Four legs hold a 24.8 kg survey drone above its two skids, with room for an instrument between them; this one is needed 300 times a year. From the axis of a 25 mm skid tube that runs fore and aft, it must reach the centre of a 48 x 27 mm flange that lies 181 mm inboard, 336 mm up and 59 mm toward the aircraft's middle, and faces outward and 40° down; a 16 mm tie, also fore and aft, meets it 34 mm short of the flange. A hard touchdown at 12 g puts about 730 N up through the foot.

The foot stands 181 mm outboard of the flange, so a touchdown bends the leg with 730 N x 0.181 m = 132 N m at the top. A 20 x 2.5 mm tube has a section modulus of 537 mm³ and sees 246 MPa from this lever alone. 6061 bears that only in full T6, about 275 MPa, so the gear must be heat treated again after welding.

I bend the tube once, in one plane that leans 10°, which covers the 59 mm offset without a second bend. The bend is about 50° at a 360 mm radius. It starts 20 mm from the skid's axis and leaves 72 mm of straight at the head. The tube therefore meets the flange squarely as seen from the front, and the tie lands on a straight.

The foot is coped to the 25 mm skid for welding. The top is cut to the flange's plane.

CAD program (CadQuery, mm):

```python
"""Leg A."""

import math
import cadquery as cq

ARM_Z = 483
CHINE_X, CHINE_Z, CHINE_TILT = 125, -126.5, 40  # the flat along each side that the legs sit on; its normal dips by CHINE_TILT
TRACK = 620
SKID_D = 25
SLEEVE_D = 35
SKID_Z = SLEEVE_D / 2
LEG_D = 20
LEG_WALL = 2.5
LEG_LEAN = 10
LEG_R = 360
LEG_TURN = 90 - CHINE_TILT
FLANGE_T = 5
CHINE_OUT = cq.Vector(math.cos(math.radians(CHINE_TILT)), 0, -math.sin(math.radians(CHINE_TILT)))
LEG_RISE = ARM_Z + CHINE_Z + FLANGE_T * CHINE_OUT.z - SKID_Z
LEAN = math.radians(LEG_LEAN)
LEG_BEND = math.degrees(math.atan(math.tan(math.radians(LEG_TURN)) * math.cos(LEAN)))
LEG_HEAD = (TRACK / 2 - CHINE_X - FLANGE_T * CHINE_OUT.x - LEG_R * (1 - math.cos(math.radians(LEG_BEND)))) / math.sin(math.radians(LEG_BEND))
LEG_FOOT = LEG_RISE / math.cos(LEAN) - LEG_R * math.sin(math.radians(LEG_BEND)) - LEG_HEAD * math.cos(math.radians(LEG_BEND))
LEG_TRIM = 4


def leg_path(hand):
    """From the skid's axis up and toward -x, leaning toward hand times y."""
    plane = cq.Plane(origin=(0, 0, 0), xDir=(-1, 0, 0), normal=(0, math.cos(LEAN), -hand * math.sin(LEAN)))

    def bow(angle):
        a = math.radians(angle)
        return LEG_R * (1 - math.cos(a)), LEG_FOOT + LEG_R * math.sin(a)

    return (
        cq.Workplane(plane)
        .moveTo(0, 0)
        .lineTo(0, LEG_FOOT)
        .threePointArc(bow(LEG_BEND / 2), bow(LEG_BEND))
        .polarLine(LEG_HEAD + LEG_TRIM, 90 - LEG_BEND)
        .wire()
    )


hand = 1

path = leg_path(hand)
foot = cq.Plane(origin=(0, 0, 0), xDir=(1, 0, 0), normal=(0, hand * math.sin(LEAN), math.cos(LEAN)))
flange = cq.Plane(
    origin=cq.Vector(CHINE_X - TRACK / 2, 0, CHINE_Z + ARM_Z - SKID_Z) + CHINE_OUT * FLANGE_T,
    xDir=(0, 1, 0),
    normal=CHINE_OUT,
)
beyond_flange = cq.Workplane(flange).rect(TRACK, TRACK).extrude(-3 * LEG_D)
skid = cq.Workplane("XZ").circle(SKID_D / 2).extrude(3 * LEG_D / 2, both=True)

tube = (
    cq.Workplane(foot)
    .circle(LEG_D / 2)
    .circle(LEG_D / 2 - LEG_WALL)
    .sweep(path)
    .cut(beyond_flange)
    .cut(skid)
)

result = tube
```
